- A hand-worked latch that stops a processor cooler from tipping until its nuts are tight.
- Datum: stud axis on the plate's seat; x toward the plate's end, y toward its side, z up.
- Bearing: a groove 1.7 wide along x, at y −7, z 0.85, between cheeks at x −6.7 and 5.7.
- Socket catch: to be hooked from below at z −6.5, y −7, out to x 11.6. The way down, at x 6.45, is through a notch in the plate's end, open from x 3 outward and from y −12.5 to −4.
- Positions: the finger end leans 36° toward +y when latched and 11° when open.
- Detent: a ridge 0.9 high on the cheek at x 5.7, about 5.5 from the pivot. The latch must spring over it at 15 N or less.
- Nut between the cheeks: 7.6 across, its top at z 20 when lifted. The latch swings over it.
- Load at the catch: up to about 48 N.
- 40,000 a year.

One bent wire can be hook, pivot, handle and spring together. It is 301 spring steel, 1.5 thick, made on a CNC wire former. Centre-line radii of 3 leave 2.25 inside, 1.5 diameters.

From the foot the wire rises 8.1 to the pivot, crosses under the nut's holder, and goes up into a bow 23.2 long. The bow's second leg comes back down and ends free, 1 short of the pivot axis. That free end springs over the ridge, and the long bow keeps the finger force low: 5 to 7 N by estimate, to be tested.

Swinging over, the bow clears the lifted nut's edge by about 0.5.

The foot reaches 5.2 from its leg. With the whole load pressing down on its tip, the wire bends most at the notch's edge, x 3, where the plate stops supporting it, 8.65 from the tip. The stress there is 48 × 8.65/0.331 = 1,254 MPa. Hard-drawn 301 wire of this thickness has a tensile strength of about 1,800 MPa, so it won't break. But it takes a lasting set from about 65 to 75% of that, 1,170 to 1,350 MPa, so the full load may bend it for good. The formed wire must therefore be stress-relieved, at about 350 °C for half an hour, which raises this limit. Whether it then keeps its shape is to be tested, with 48 N on the foot's tip.

CAD program (CadQuery, mm):

```python
"""Left latch wire."""

from math import cos, radians, sin
import cadquery as cq

BASE_Z = 4
SEAT_T = 4
WIRE_D, WIRE_R, BOW_R, BOW_H, BOW_GAP, FOOT_L = 1.5, 3, 3, 23.2, 1, 5.2  # the bow clears a lifted nut; the foot hooks under a catch of the bolster plate
PIVOT_Y = -7
PIVOT_Z = 0.85
LOCKED = 36
CHEEK_OUT = 5.7
CHEEK_IN = -6.7
WIRE_OUT, WIRE_IN = CHEEK_OUT + WIRE_D / 2, CHEEK_IN - WIRE_D / 2
LEG_DROP = BASE_Z + SEAT_T + PIVOT_Z - WIRE_D / 2


def wire_place(angle, radius, aside=0):
    """(y, z) at that radius along a leg of the bow which leans outward by that angle."""
    a = radians(angle)
    return PIVOT_Y + radius * sin(a) + aside * cos(a), PIVOT_Z + radius * cos(a) - aside * sin(a)


def wire_corners(hand=1):
    """Foot, lower leg, pivot, and the bow, whose free leg springs over the detent; drawn latched."""
    foot, pivot = (PIVOT_Y, PIVOT_Z - LEG_DROP), (PIVOT_Y, PIVOT_Z)
    bar, end = wire_place(LOCKED, BOW_H), wire_place(LOCKED, BOW_GAP)
    path = [(WIRE_OUT + FOOT_L, foot), (WIRE_OUT, foot), (WIRE_OUT, pivot), (WIRE_IN, pivot), (WIRE_IN, bar), (WIRE_OUT, bar), (WIRE_OUT, end)]
    return [cq.Vector(x, hand * y, z) for x, (y, z) in path], [WIRE_R, WIRE_R, WIRE_R, BOW_R, BOW_R]


hand = 1

corners, radii = wire_corners(hand)
edges = []
at = corners[0]
for before, corner, after, radius in zip(corners, corners[1:], corners[2:], radii):
    way_in, way_out = (corner - before).normalized(), (after - corner).normalized()
    bend = corner - way_in * radius
    edges.append(cq.Edge.makeLine(at, bend))
    at = corner + way_out * radius
    edges.append(cq.Edge.makeTangentArc(bend, way_in, at))
edges.append(cq.Edge.makeLine(at, corners[-1]))
path = cq.Wire.assembleEdges(edges)

result = (
    cq.Workplane(cq.Plane(origin=corners[0], normal=(-1, 0, 0)))
    .circle(WIRE_D / 2)
    .sweep(path)
)
```
